This block carries a column of microplates (127.76 x 85.48 mm, 45 N in all) 63 mm above its underside, and holds the guide faces of two upright panels 86.4 mm apart; the panels rise 587 mm higher and may lean by no more than 0.2 mm there. One panel is a channel with lips 7 mm high, 128.6 mm apart inside and 135 outside, with M5 clearance holes at heights 51 (±54 from the middle), 47 and 17 (middle) and 6 (±33.5); the other is flat, 122 mm wide, with the same holes except the lowest at ±54, and on its side gripper fingers need the block narrower than a plate. Below, the base has M5 clearance holes at (±38, ±44) and 4 mm dowels standing 8 mm proud at (-38, -20) and (38, 28), the channel being at negative x; 400 are needed a year, wiped with ethanol, and the empty magazine is carried by hand, so mass counts.

Lean decides how this block is made. An error of 0.02 mm over the 63 mm seat grows to 0.02 x 587 / 63 = 0.19 mm at the panels' tips, so both end faces are milled in one set-up with the underside, square to it and parallel to each other to 0.02 mm, from 6061-T6, and then anodised.

At the channel's end a tongue 128.5 mm wide fits between the lips with 0.05 mm a side and centres that panel. Rebates 7.3 mm deep clear the 7 mm lips. The sides taper by 4 degrees, from 135 mm behind the tongue to 123.9 mm, so at the flat panel the block is 1.9 mm inside the plate on each side.

A pocket of 55 x 120 mm, 60 mm deep from below, takes out 1.05 kg and leaves a 3 mm roof for the plates. The end walls stay 15.7 mm thick, so the 14 mm tapping holes remain blind. The dowel holes are 4.05 mm, a sliding fit.

The model, in OpenSCAD:

```openscad
// Pedestal.

$fn = 96;
eps = 0.01;

NEST_L = 128.6;
NEST_W = 86.4;
THREAD_D = 5;
PITCH = 0.8;
TAP_D = THREAD_D - PITCH;
TAP_DEPTH = 11.5;
TAP_DRILL_DEPTH = 14;
PANEL_T = 19;
UPPER_SCREWS = [[51, -54], [51, 54], [47, 0], [17, 0]];  // [height, y]
LOW_SCREW_H = 6;
WINDOW_WEB = 12;
LIP_H = PANEL_T - WINDOW_WEB;
WINDOW_SCREWS = concat(UPPER_SCREWS, [for (side = [-1, 1]) [LOW_SCREW_H, side * 33.5]]);
SLOT_SCREWS = concat(UPPER_SCREWS, [for (i = [0, 1]) [LOW_SCREW_H, UPPER_SCREWS[i][1]]]);
PEDESTAL_L = 136;
PEDESTAL_H = 63;
PEDESTAL_TAPER = 4;
TONGUE_L = NEST_L - 0.1;
TONGUE_H = LIP_H + 0.3;
POCKET_W = 55;  // every tapped hole stays blind
POCKET_L = 120;
POCKET_R = 12;
POCKET_DEPTH = 60;
FIXING_X = 38;
BASE_SCREWS = [for (i = [-1, 1], j = [-1, 1]) [i * FIXING_X, j * 44]];
DOWELS = [[-FIXING_X, -20], [FIXING_X, 28]];  // uneven, so that the pedestal goes on one way only
DOWEL_SLIP_D = 4.05;
DOWEL_SLIP_DEPTH = 9;

// About as wide as each panel at its end, and so narrower than a plate at the flat one, the slot panel.
module pedestal_outline() {
    window_y = PEDESTAL_L / 2;
    slot_y = window_y - NEST_W * tan(PEDESTAL_TAPER);
    polygon([
        [-NEST_W / 2, -window_y],
        [NEST_W / 2, -slot_y],
        [NEST_W / 2, slot_y],
        [-NEST_W / 2, window_y]
    ]);
}

module pocket_outline(width) {
    offset(r = POCKET_R)
        square([width - 2 * POCKET_R, POCKET_L - 2 * POCKET_R], center = true);
}

// Goes into the part along +z
module tapped_hole() {
    translate([0, 0, -eps]) {
        cylinder(d = THREAD_D, h = TAP_DEPTH + eps);
        cylinder(d = TAP_D, h = TAP_DRILL_DEPTH + eps);
    }
}

module pedestal() {
    difference() {
        linear_extrude(PEDESTAL_H) pedestal_outline();

        // Rebates for the lips of the channel, the window panel
        for (side = [-1, 1])
            translate([-NEST_W / 2, side * (TONGUE_L / 2 + TONGUE_H / 2), PEDESTAL_H / 2])
                cube([2 * TONGUE_H, TONGUE_H, PEDESTAL_H + 2 * eps], center = true);

        translate([0, 0, -eps])
            linear_extrude(POCKET_DEPTH + eps) pocket_outline(POCKET_W);

        for (s = WINDOW_SCREWS)
            translate([-NEST_W / 2, s[1], s[0]]) rotate([0, 90, 0]) tapped_hole();
        for (s = SLOT_SCREWS)
            translate([NEST_W / 2, s[1], s[0]]) rotate([0, -90, 0]) tapped_hole();
        for (p = BASE_SCREWS)
            translate(p) tapped_hole();

        for (p = DOWELS)
            translate([p[0], p[1], -eps])
                cylinder(d = DOWEL_SLIP_D, h = DOWEL_SLIP_DEPTH + eps);
    }
}

pedestal();
```
